- Upper deck of a quadcopter frame. It ties four arm roots together and carries the flight controller and other electronics.
- Datum: frame centre. Arms lie at 45°, 135°, 225° and 315°; x below runs out along an arm.
- M2.5 threads in each arm at (34.5, 0) and (64, ±15); screw heads are 4.5 mm across.
- Each arm has a step facing inward at x 68.6. In it a notch runs out to x 72.1, narrowing from 6.6 to 4.6 mm wide.
- At full thrust each arm pushes in the plate's plane with 77 N.
- Leads must pass up from below, and straps must hold the electronics.
- The owner must see which way is forward.
- 20,000 a year.

The load lies in the plate's plane, so a thin sheet is enough: FR4, 1.6 mm, drilled and routed. It is stiff, insulates the electronics and needs no mould.

Each corner ends at x 68.5, 0.1 mm from the arm's step, and carries a tab that fills the notch with the same 0.1 mm a side. The tab sets the arm's angle while its screws, in 2.9 mm clearance holes, are still loose. Between the corners the edge curves in to a radius of 48.6 mm, which saves mass where no arm bears.

A window inside each triangle of screws saves more. It stops at x 61.2, just short of the outer screw heads, which reach in to 61.75.

A 29.5 × 14.4 mm window and two curved side slots pass leads. Four 3 mm slots in a cross take straps. An arrow cut through the plate marks forward and cannot wear off.

The part in FreeCAD (millimetres):

```python
"""Top plate."""

import FreeCAD as App
import Part
from FreeCAD import Vector
from math import cos, hypot, radians, sin

ARM_ANGLES = (45, 135, 225, 315)
PLATE = 1.6
CLEAR_D = 2.9  # ISO 273 medium
TOP_SCREWS = ((34.5, 0), (64, 15), (64, -15))  # along and across an arm
CORNER_X, CORNER_HALF, TOP_WAIST = 68.5, 17.7, 48.6
TAB_X, TAB_HALF, TOP_CORNER_R = 72, (3.2, 2.2), 0.8  # each tab lies in a notch of the same shape, and clocks its arm
TOP_WINDOW = ((38.5, 4.6), (61.2, 16.8))
CROSS_SLOTS = (((24.5, 0), 24.5, 0), ((-24.5, 0), 24.5, 0), ((0, -24.5), 24.5, 90), ((0, 30.3), 13.4, 90))  # middle, length, angle
CROSS_SLOT_W = 3
CABLE_WINDOW, CABLE_WINDOW_Y = (29.5, 14.4), 14.7
SIDE_SLOT, SIDE_SLOT_W = ((43.2, 12.7), (42.2, 0)), 6.2
ARROW = ((0, 2.6), (-6.8, -7), (0, -5), (6.8, -7))
Z = Vector(0, 0, 1)


def turned(point, angle):
    x, y, a = *point, radians(angle)
    return x * cos(a) - y * sin(a), x * sin(a) + y * cos(a)


def at_each_arm(points):
    return [turned(p, a) for a in ARM_ANGLES for p in points]


def both_sides(points):
    """The points below the x axis, and back along their mirror images."""
    return [(x, -y) for x, y in points] + [(x, y) for x, y in reversed(points)]


def line(p, q):
    return Part.LineSegment(Vector(*p, 0), Vector(*q, 0)).toShape()


def arc(p, q, r):
    return Part.Arc(Vector(*p, 0), Vector(*q, 0), Vector(*r, 0)).toShape()


def prism(edges):
    return Part.Face(Part.Wire(edges)).extrude(Z * PLATE)


def polygon(points):
    return prism([line(p, q) for p, q in zip(points, points[1:] + points[:1])])


def round_corners(solid, radius):
    """Fillet the edges that run through the thickness."""
    return solid.makeFillet(radius, [e for e in solid.Edges if e.BoundBox.ZLength > PLATE / 2])


def cross_slot(middle, length, angle):
    r = CROSS_SLOT_W / 2
    x = length / 2 - r
    slot = prism([
        line((-x, -r), (x, -r)),
        arc((x, -r), (x + r, 0), (x, r)),
        line((x, r), (-x, r)),
        arc((-x, r), (-x - r, 0), (-x, -r)),
    ])
    return slot.rotated(Vector(0, 0, 0), Z, angle).translated(Vector(*middle, 0))


def side_slot():
    """The slot on the +x side, with round ends."""
    (x, y), crown = SIDE_SLOT
    r = SIDE_SLOT_W / 2
    rise = x - crown[0]
    radius = (y**2 + rise**2) / (2 * rise)
    dx, dy = x - crown[0] - radius, y  # from the arc's centre to its upper end
    size = hypot(dx, dy)
    ux, uy = r * dx / size, r * dy / size
    left, right, tip = (x + ux, y + uy), (x - ux, y - uy), (x + uy, y - ux)
    low_left, low_right, low_tip = [(px, -py) for px, py in (left, right, tip)]
    return prism([
        arc(low_right, (crown[0] + r, 0), right),
        arc(right, tip, left),
        arc(left, (crown[0] - r, 0), low_left),
        arc(low_left, low_tip, low_right),
    ])


def top_plate_outline():
    """What the router cuts of the top plate."""
    edge = both_sides(((CORNER_X, CORNER_HALF), (CORNER_X, TAB_HALF[0]), (TAB_X, TAB_HALF[1])))
    edges = []
    for a in ARM_ANGLES:
        points = [turned(p, a) for p in edge]
        edges += [line(p, q) for p, q in zip(points, points[1:])]
        edges.append(arc(points[-1], turned((TOP_WAIST, 0), a + 45), turned(edge[0], a + 90)))
    plate = round_corners(prism(edges), TOP_CORNER_R)

    window = round_corners(polygon(both_sides(TOP_WINDOW)), 3)
    cuts = [window.rotated(Vector(0, 0, 0), Z, a) for a in ARM_ANGLES]
    cuts += [cross_slot(*slot) for slot in CROSS_SLOTS]
    length, width = CABLE_WINDOW
    cable_window = Part.makeBox(length, width, PLATE, Vector(-length / 2, CABLE_WINDOW_Y - width / 2, 0))
    cuts.append(round_corners(cable_window, 2.5))
    slot = side_slot()
    cuts += [slot, slot.mirror(Vector(0, 0, 0), Vector(1, 0, 0))]
    cuts.append(round_corners(polygon(ARROW), 0.6))
    return plate.cut(cuts)


TOP_HOLES = [(p, CLEAR_D) for p in at_each_arm(TOP_SCREWS)]

plate = top_plate_outline()
plate = plate.cut([Part.makeCylinder(d / 2, PLATE, Vector(*p, 0)) for p, d in TOP_HOLES])

result = plate
Part.show(result)
```
